In a robot's two-stage belt drive the intermediate shaft needs a housing that can be shifted to tension the belts. Heights count from the tops of four cast lugs with M4 threads at x = ±17, y = ±39 mm: the shaft turns at 800 rpm in two sealed bearings of 12 × 28 × 8 mm, one belt pulls it with 229 N toward +x at 15 mm, another with 57 N toward −x at −14.5 mm, and the upper belt's lower edge runs at 7.5 mm. The lower pulley is hollow, with a 37 mm recess whose floor lies at −18 mm, and the housing must slide about 2 mm either way along x. Three hundred are needed each year.

Height is the scarce thing here: the upper belt leaves 7.5 mm above the lugs, yet the bearings want to be far apart. So the plate is only 6.5 mm thick, and a 34 mm boss reaches down 17 mm into the hollow pulley, with 1 mm left under it and 1.5 mm round it.

That puts the bearing centres 12 mm apart, at 0 and −12 mm. The upper belt then loads the top bearing with 229 × 27/12 = 515 N, which a 6001 carries for about 20,000 h.

Both bearings slide into one 28 mm bore, between a ledge at the bottom and a circlip near the top, so the shaft goes in as a finished spindle. The bore is cut in one setting from above, which keeps the seats in line.

Four slots with 5 mm of travel allow tensioning. It is milled from 6061-T6 and anodised.

CAD program (build123d, mm):

```python
"""Idler carrier."""

from build123d import *

CLEARANCE = {3: 3.4, 4: 4.5, 5: 5.5, 8: 9}
LEAD_IN = 0.5
PLATE_RADIUS = 4
FRAME_HEIGHT = 30
LUG_Y = 39
SLOT_TRAVEL = 5
IDLER_LUG_PITCH = 34
PLATE_WIDTH = 92
BEARING_OUTSIDE = 28
BEARING_WIDTH = 8
BEARING_Z = (14, 26)
CARRIER_LENGTH, CARRIER_PLATE, CARRIER_BOSS, CARRIER_Z, CARRIER_LEDGE = 50, 6.5, 34, 13, 25
CIRCLIP_GROOVE = 29.4
CIRCLIP_WIDTH = 1.3


def corners(pitch, x=0.0, y=0.0):
    return [(x + i * pitch[0] / 2, y + j * pitch[1] / 2) for i, j in ((-1, -1), (1, -1), (1, 1), (-1, 1))]


ON_FACE = (Align.CENTER, Align.CENTER, Align.MIN)
UNDER_FACE = (Align.CENTER, Align.CENTER, Align.MAX)


def top(z):
    """A face at height z that looks up."""
    return Plane.XY.offset(z)


def disc(diameter, z0, z1, mode=Mode.ADD):
    with Locations((0, 0, z0)):
        Cylinder(diameter / 2, z1 - z0, align=ON_FACE, mode=mode)


def holes(face, points, diameter, depth, lead_in=0.0):
    with Locations(face), Locations(*points):
        Cylinder(diameter / 2, depth, align=UNDER_FACE, mode=Mode.SUBTRACT)
        if lead_in:
            Cone(diameter / 2 - lead_in, diameter / 2 + lead_in, 2 * lead_in, align=UNDER_FACE, mode=Mode.SUBTRACT)


def rounded_box(face, size, radius, at=(0, 0)):
    with BuildSketch(face) as outline, Locations(at):
        RectangleRounded(size[0], size[1], radius)
    return outline.sketch


ledge, groove = BEARING_Z[0] - FRAME_HEIGHT, BEARING_Z[1] + BEARING_WIDTH - FRAME_HEIGHT
with BuildPart() as carrier:
    extrude(rounded_box(top(0), (CARRIER_LENGTH, PLATE_WIDTH), PLATE_RADIUS), CARRIER_PLATE)
    disc(CARRIER_BOSS, CARRIER_Z - FRAME_HEIGHT, 0)
    holes(top(CARRIER_PLATE), [(0, 0)], BEARING_OUTSIDE, CARRIER_PLATE - ledge, LEAD_IN)
    holes(top(ledge), [(0, 0)], CARRIER_LEDGE, CARRIER_PLATE)
    disc(CIRCLIP_GROOVE, groove, groove + CIRCLIP_WIDTH, Mode.SUBTRACT)
    with BuildSketch(), Locations(*corners((IDLER_LUG_PITCH, 2 * LUG_Y))):
        SlotCenterToCenter(SLOT_TRAVEL, CLEARANCE[4])
    extrude(amount=CARRIER_PLATE, mode=Mode.SUBTRACT)

result = carrier.part
```
